Design the pin that stops a robot's crank at both ends of its swing. It stands in a cast-iron lug on the crank, 159 mm from the crank's axis. The lug is 39 mm thick and rounded to 32 mm radius about the pin's centre. The lower arm sweeps past its inner face, so nothing may stand out there. On the outer face the pin carries a bought polyurethane bush, 56 mm outside, 35 bore and 32 long, which meets the ends of a pocket in the housing. The pocket's walls begin 4 mm from the lug, and its floor lies 47 mm from it. The drive can push with 6,500 N m. The bush must neither creep off nor rub on the lug. One per robot, 100 robots a year.

6,500 N m at 159 mm puts 40.9 kN on the bush. With the bush 1 mm clear of the lug, it meets the pocket's walls from 4 to 33 mm out. The force then acts 18.5 mm out, so the pin bends with 756 N m at the lug's face. A 36 mm pin then sees 165 MPa, which 42CrMo4 carries with a wide margin.

The pin is turned, and its shank ground to 36.04 mm for a press fit in a 36 mm hole. It fills the lug's 39 mm and ends flush with the inner face, so nothing sticks out toward the arm. One diameter runs from the lug through the bush, without a shoulder where the bending is greatest.

The bush is stretched by 1 mm over the pin. A bead at the tip, 39 mm across and 2 mm long, keeps it from creeping off. The pin stands 35 mm out of the lug, 12 short of the pocket's floor.

The model, in CadQuery:

```python
"""Crank stop pin."""

import cadquery as cq

PIN_GRIP = 0.04
LEAD_IN = 0.5
CRANK_PIN = 36
CRANK_BUFFER = (56, 32)
BUFFER_GAP = 1
BUFFER_LIP = (3, 2)
HUB_END = 122
FAR_LINKS = -82  # inner face of the crank's lug, from the lower arm's middle plane

diameter = CRANK_PIN
grip = PIN_GRIP
seat = HUB_END + FAR_LINKS - 1
sleeve = CRANK_BUFFER[1]

pin = (
    cq.Workplane("XY", origin=(0, 0, -seat))
    .circle((diameter + grip) / 2)
    .extrude(seat + BUFFER_GAP + sleeve)
    .faces("<Z")
    .chamfer(LEAD_IN)
)
lip = (
    cq.Workplane("XY", origin=(0, 0, BUFFER_GAP + sleeve))
    .circle((diameter + BUFFER_LIP[0]) / 2)
    .extrude(BUFFER_LIP[1])
    .edges("%CIRCLE")
    .chamfer(LEAD_IN)
)

result = pin.union(lip)
```
